The flat roof and floor of a vacuum chamber would cave in without ribs. Each needs two, and each rib forms one side of a closed frame round the chamber.

Datum: middle of the wall's outer face, x across (mm).

- Wall 4.76 thick, 511.5 wide outside, turning into the sides with a 34.8 outer radius.
- Upright ribs on the side walls, 50 wide and 38 high, meet this one at 45° at each corner.
- Heater plates leave a lane 59 wide.
- Load: 0.101 MPa from about 195 mm of chamber depth, or 20 N per mm of rib. Stress at most 135 MPa.
- The lower ribs also stand on feet, 40 wide, from x = 257 outward, with 650 N each.
- 250 °C, under lagging. No closed air pockets.
- 1,200 a year.

In a closed square frame the corner moment is wL²/12 = 20 × 512² / 12 = 440 N·m. A folded channel, 50 wide and 38 high in 3.04 mm sheet, stands with its open side on the wall and makes a box with it. With the 50 mm strip of wall beneath, its section modulus is about 6.5 cm³, bends included, which gives 68 MPa. The mitre welds should still be tested.

It is 304, so it grows with a stainless chamber and welds to it. Laser cutting makes the awkward part easy: the flanges follow the wall's corner radius and end in the 45° mitre, so the frame keeps its depth round the bend.

The web runs on past the flanges as a tongue, 36 mm wide, and covers the end of the upright rib. The notches beside the tongue relieve the bends and also vent the box. The web's flat outer face gives the feet their seat.

CAD program (CadQuery, mm):

```python
"""Cross stiffener. The web's outer face is z = 0, and z points toward the chamber, whose wall begins at z = STIFFENER_H."""

import math
import cadquery as cq

T_CHANNEL, CHANNEL_R = 3.04, 4  # sheet, and inside radius of its bends
T_WALL = 4.76
ROOM_W = 502
ROOM_R = 30
OUT_X = ROOM_W / 2 + T_WALL
STIFFENER_W = 50
STIFFENER_H = 38

half = OUT_X
web_end = STIFFENER_H

r, bend = ROOM_R + T_WALL, CHANNEL_R + T_CHANNEL
end, horn = half + STIFFENER_H - bend, r * (1 - math.sqrt(0.5))
mid_x = half - r + r * math.sin(math.pi / 8)
mid_z = STIFFENER_H + r * (1 - math.cos(math.pi / 8))

inside = (
    cq.Workplane("XY", origin=(0, 0, T_CHANNEL))
    .box(2 * end + 20, STIFFENER_W - 2 * T_CHANNEL, STIFFENER_H + r, centered=(True, True, False))
    .edges("|X and <Z")
    .fillet(CHANNEL_R)
)
channel = (
    cq.Workplane("XY")
    .box(2 * end, STIFFENER_W, STIFFENER_H + r, centered=(True, True, False))
    .edges("|X and <Z")
    .fillet(bend)
    .cut(inside)
)

side = (
    cq.Workplane("XZ")
    .moveTo(-end, 0)
    .lineTo(end, 0)
    .lineTo(end, bend)
    .lineTo(half - horn, STIFFENER_H + horn)
    .threePointArc((mid_x, mid_z), (half - r, STIFFENER_H))
    .lineTo(r - half, STIFFENER_H)
    .threePointArc((-mid_x, mid_z), (horn - half, STIFFENER_H + horn))
    .lineTo(-end, bend)
    .close()
    .extrude(STIFFENER_W, both=True)
)

web = cq.Workplane("XY").box(
    2 * (half + web_end), STIFFENER_W - 2 * bend, T_CHANNEL, centered=(True, True, False)
)

result = channel.intersect(side).union(web)
```
